A toy's crank drives a leg and an arm from one pin, 3.5 mm off the shaft's axis. We need that pin.

Measured outward from the crank's outer face, in mm: the leg lever lies at 1.5 to 2.5 and has a slot 3.15 wide; the arm link lies at 2.8 to 3.8 and has a 3.15 bore. Both are zinc-plated steel and may float 0.25 either way. The crank is 1.2 thick with a 2.55 hole. Behind it there is 0.85 to the lip of a bearing bush, of which the shaft's float can take 0.25.

The link goes on last, from outside. It must stay on, yet come off for repair. In a stall the lever pushes with 34 N and the link with 3 N. The crank turns at 78 rpm, lightly greased. Two per toy, 100,000 a year.

Brass runs well against zinc-plated steel, and a small stepped pin in this number suits cold heading, so it is headed from C260.

A 2.5 mm tail passes through the crank and stands 1.0 mm proud. Riveted over, it makes a head 3.8 mm across and 0.43 mm high, which fits in the 0.85 mm behind the crank even with the shaft's float. A 4 mm collar, 0.9 high, seats the pin on the other face and stands 0.6 clear of the lever, more than the floats can take up.

The running part is 3 mm, giving 0.15 mm of play. The tail is the weakest section: 34 × 2.0 + 3 × 3.3 = 78 N·mm, or 51 MPa.

A rolled groove, 2.3 mm in diameter, starts at 4.3 mm and takes a standard E-clip, 0.5 mm beyond the link. The tip is reduced to 2.85 mm and has a 0.6 mm chamfer, so the link finds it easily. That is just under the 3 mm at which this clip's range begins, so its hold is to be tested.

The model, in FreeCAD:

```python
"""Crank pin."""

import math
import FreeCAD as App
import Part
from FreeCAD import Vector

STRIP = 1  # levers, bars and links
PIN_LEAD = 0.6
CRANK_PIN = 3
END_PLAY, FLOAT = 0.1, 0.25  # along a pin: on a single piece, and each way where several pieces add up
LEG_X = 23.5
LEG_NECK_W = 6
CASE_X, CASE_T = 12.1, 0.6  # inside of each wall
BUSH_LIP = 0.25
CRANK_T = 1.2
CRANK_PIN_COLLAR, CRANK_PIN_TAIL, CRANK_PIN_HEAD, CRANK_PIN_TIP = (4, 0.9), (2.5, 1), 3.8, 2.85  # the tail is riveted over behind the crank; the groove is rolled in the tip
E_CLIP_GROOVE = 2.3
E_CLIP_SLOT = 0.65
WALL_X = CASE_X + CASE_T
CRANK_X = WALL_X + BUSH_LIP + FLOAT + 0.6
LEVER_X = LEG_X - LEG_NECK_W - STRIP
LINK_X = LEVER_X + STRIP + 0.3
E_CLIP_X = LINK_X + STRIP + 2 * FLOAT
E_CLIP_AT = E_CLIP_X - CRANK_X - CRANK_T


def tip(d, z, way, lead=0.2):
    """A chamfered end, from the axis outward; way: along z into the piece."""
    return [(0, z), (d / 2 - lead, z), (d / 2, z + way * lead)]


def upset(area, length, head):
    """How high a head of this diameter is that is peened from so much shank."""
    return area * length / (math.pi * head**2 / 4)


def crank_pin_profile(fitted=True, grooved=True):
    """Origin under its collar."""
    (tail, proud), (collar, high), r = CRANK_PIN_TAIL, CRANK_PIN_COLLAR, CRANK_PIN_TIP / 2
    start, end = E_CLIP_AT, E_CLIP_AT + E_CLIP_SLOT
    groove = [(r, start), (E_CLIP_GROOVE / 2, start), (E_CLIP_GROOVE / 2, end), (r, end)] * grooved
    return [*peened(tail, -CRANK_T, proud, CRANK_PIN_HEAD, fitted), (tail / 2, 0), (collar / 2, 0), (collar / 2, high), (CRANK_PIN / 2, high),
            (CRANK_PIN / 2, start - FLOAT), (r, start - END_PLAY), *groove, *tip(CRANK_PIN_TIP, end + 1.6, -1, PIN_LEAD)[::-1]]


def peened(d, z, length, head, fitted):
    """A tail that ends at z: standing out by length, or peened to a head."""
    high = upset(math.pi * d**2 / 4, length, head)
    return [(0, z - high), (head / 2, z - high), (head / 2, z), (d / 2, z)] if fitted else [(0, z - length), (d / 2, z - length)]


fitted = True
profile = crank_pin_profile(fitted)

points = [Vector(x, 0, z) for x, z in profile]
face = Part.Face(Part.makePolygon(points + points[:1]))

result = face.revolve(Vector(0, 0, 0), Vector(0, 0, 1), 360)
Part.show(result)
```
